The fixed electrode of a spot welding gun gets its current from the transformer's rear terminal, through this conductor below the gun.

Datum: the electrode holder's screw nearer the transformer, on the holder's underside; x towards the electrodes, z up.
- Holder: flat underside at z = 0, 50 wide, starting at x = −17; M10 threads at x = 0 and 30.
- Terminal: flat underside at z = 80, 56 long by 90 wide, centred on x = −303; M10 threads at x = −316 and −290.
- In between, from x = −233 to −177, another terminal's screw heads hang down to z = 52. They are at the opposite pole and must stay well clear.
- Current: 10 kA for about 5% of the time.
- Joints clamped with 20 kN a screw; they must stay tight as they heat. Each screw head bears on a conical spring washer, and that on a thick washer, 25 mm across and 4 mm thick.
- Yearly need: 400.

At 5% duty, 10 kA heats like 10 × √0.05 = 2.2 kA flowing steadily. A copper section of 40 by 20 mm carries that at 2.8 A/mm², or 3.9 beside a screw hole.

The two contact faces differ by 80 mm in height, with live screw heads between them. So the bar runs flat below the holder, passes more than 40 mm under those heads, and only then rises to a solid block under the rear terminal. It is milled from plate in one piece. A built-up bar would add a joint, and every joint adds resistance.

Under the holder the faces overlap by 62 by 40 mm. Two screws at 20 kN press them together at about 17 MPa. The block covers the terminal's full 56 mm length. Its two screws pass through 100 mm of copper, and that long grip helps them stay tight as the joint heats. All four holes are plain 11 mm ones, drilled from below.

On a full seat, a thick washer presses on the copper with about 50 MPa. The conical washers keep the force up, above all under the holder, where the screws grip only 20 mm of copper.

The outermost hole at each end is 15 mm from the bar's end, so the lower corner there is rounded by only 2 mm. That leaves 13 mm of flat beside the hole's centre, where the washer needs 12.5 mm. Roundings of 8 mm at the block and 4 mm at the holder would leave only 7 and 11 mm, and the washers would hang over.

The model, in FreeCAD:

```python
"""Bus bar. The brief's datum lies at x = 75, y = 0, z = -985 here; the axes point the same ways."""

import FreeCAD as App
import Part
from FreeCAD import Vector

CLEAR = {3: 3.4, 4: 4.5, 5: 5.5, 6: 6.6, 8: 9, 10: 11, 12: 13.5, 16: 17.5, 20: 22}


def slab(corners, start, end):
    points = [Vector(c[0], start, c[1]) for c in corners]
    profile = Part.Face(Part.makePolygon(points + points[:1]))
    solid = profile.extrude(Vector(0, end - start, 0))
    for radius in sorted({c[2] for c in corners if len(c) > 2}, reverse=True):
        middles = [Vector(c[0], (start + end) / 2, c[1]) for c in corners if c[2:] == (radius,)]
        edges = [e for e in solid.Edges if any(e.CenterOfMass.distanceToPoint(m) < 1e-4 for m in middles)]
        solid = solid.makeFillet(radius, edges)
    return solid


def drill(size, start, end, at):
    return [Part.makeCylinder(size / 2, end - start + 2, Vector(x, y, start - 1)) for x, y in at]


TERMINAL_Z = -905
TERMINALS_X = (-130, -228)
BUS_Z = -985
BUS_SCREWS = [(75, 0), (105, 0)]


def terminal_screws(x):
    return [(x - 13, 0), (x + 13, 0)]


# The lower corners at both ends are rounded by only 2, so that the 25 mm washers seat fully
BUS_BAR = [(120, BUS_Z), (-150, BUS_Z, 30), (-200, -945, 30), (-200, TERMINAL_Z), (-256, TERMINAL_Z), (-256, -1005, 2), (120, -1005, 2)]

piece = slab(BUS_BAR, -20, 20)
holes = drill(CLEAR[10], -1005, BUS_Z, BUS_SCREWS)
holes += drill(CLEAR[10], -1005, TERMINAL_Z, terminal_screws(TERMINALS_X[1]))

result = piece.cut(holes)
Part.show(result)
```
